After every bite the tile nippers must open by themselves, and this spring does it. Datum: pivot axis z, handles toward +x, the two levers meeting on z = 0.

Each lever has a 1.7 mm hole for the spring, countersunk to 3.6 mm on its outer face. One lever fills z = 0 to 5.5 at its hole, the other z = −5.5 to 0. The holes lie at (29, ±7.5) with the tool closed and (24.4, ±17.4) open, with the upper lever on the +y side.

About the pivot, give at least 100 N·mm when open, since a lever's own weight takes 61, and no more than 850 N·mm when closed.

With the tool closed, the covered handles leave 11 mm between them at x = 38 and 14 mm at x = 50. Stay within z = ±9.

The ends must not work loose in the hand. Grit and damp are normal. We build 50,000 tools a year, with one spring in each.

The holes close from 35 mm apart to 15 mm while the levers turn, which suits a torsion spring shaped like a safety pin. Its coil points toward the handle ends, and each leg crosses the inner face of its lever and hooks outward through the hole.

I use 1.3 mm spring steel wire in a coil 7.8 mm across, with about 8.3 turns, narrow enough to lie between the closed handles. The legs bow inward to clear the covers; I estimate 0.6 mm there.

The spring is wound 38° wider than it sits in the open tool, so it still pushes at the end of travel. I estimate 153 N·mm open and 334 N·mm closed, with about 1,350 MPa in the wire, some 0.6 of its strength. Both need a test.

A wire former makes it in one pass with straight ends. Once fitted, each end is bent over for 3.5 mm, 0.3 mm clear of the outer face, so it can turn but not pull out. Blackening and oil resist the damp.

The part in CadQuery (millimetres):

```python
"""Spring, as it sits in the open tool. The origin lies on the coil's axis, 40 mm from the pivot toward the handle ends."""

from math import cos, pi, radians, sin, tan
import cadquery as cq

half_open = 21  # each half stands so far from closed
plate_t = 5.5
hook_at = (29, 7.5)
hook_hole_d = 1.7
wire_d, coil_d, coil_x, coil_turns, coil_pitch = 1.3, 6.5, 40, 8, 1.35
leg_angle, leg_l, kink_r, hook_r = 33, 11, 15, 2.6
hook_drop = 2.6  # from the lap face to the leg
clinch_l, clinch_play = 3.5, 0.3  # each end passes through its shank and is bent over toward the jaws, free to turn
hook_reach = plate_t + clinch_play + wire_d / 2
coil_angle = 360 * coil_turns + 180 - 2 * leg_angle
turn = radians(half_open)
hook = cq.Vector(
    hook_at[0] * cos(turn) - hook_at[1] * sin(turn),
    hook_at[0] * sin(turn) + hook_at[1] * cos(turn) + (hook_hole_d - wire_d) / 2,
    0,
)  # it bears on the outer wall of its hole


def spring_lines(clinched=True):
    """The coil about the z axis, and the corners of the lower leg from the coil to its end, which is straight until it is clinched."""
    rise = coil_pitch * coil_angle / 360
    helix = cq.Wire.makeHelix(coil_pitch, rise, coil_d / 2, center=cq.Vector(0, 0, -rise / 2), lefthand=True)
    coil = helix.rotate(cq.Vector(0, 0, 0), cq.Vector(0, 0, 1), 90 - leg_angle).Edges()[0]

    a = radians(leg_angle)
    start = coil.startPoint()
    foot = hook - cq.Vector(coil_x, 0, 0)
    kink, top = start - cq.Vector(cos(a), -sin(a), 0) * leg_l, foot + cq.Vector(0, 0, hook_reach)
    if clinched:
        end = [top, top - cq.Vector(clinch_l, 0, 0)]
    else:
        end = [top + cq.Vector(0, 0, clinch_l - (2 - pi / 2) * hook_r)]
    return coil, [start, kink, foot - cq.Vector(0, 0, hook_drop), *end]


def fillet_polyline(points, radii):
    """A line through the points, with each inner corner rounded to its radius."""
    edges, start = [], points[0]
    for before, corner, after, r in zip(points, points[1:], points[2:], radii):
        u, v = (before - corner).normalized(), (after - corner).normalized()
        half = u.getAngle(v) / 2
        arc_start, arc_end = corner + u * (r / tan(half)), corner + v * (r / tan(half))
        arc_mid = corner + (u + v).normalized() * (r / sin(half) - r)
        edges.append(cq.Edge.makeLine(start, arc_start))
        edges.append(cq.Edge.makeThreePointArc(arc_start, arc_mid, arc_end))
        start = arc_end
    edges.append(cq.Edge.makeLine(start, points[-1]))
    return cq.Wire.assembleEdges(edges)


clinched = True

coil, corners = spring_lines(clinched)
section = cq.Plane(origin=corners[0], normal=corners[1] - corners[0])
leg_path = fillet_polyline(corners, [kink_r] + [hook_r] * (len(corners) - 3))
leg = cq.Workplane(section).circle(wire_d / 2).sweep(leg_path, transition="transformed")

arcs = 4 * coil_turns
cuts = [coil.paramAt(k / arcs) for k in range(arcs + 1)]
coil_path = cq.Wire.assembleEdges([coil.trim(u0, u1) for u0, u1 in zip(cuts, cuts[1:])])

result = (
    cq.Workplane(section)
    .circle(wire_d / 2)
    .sweep(coil_path, isFrenet=True, transition="transformed")
    .union(leg)
    .union(leg.rotate((0, 0, 0), (1, 0, 0), 180), tol=1e-4)
)
```
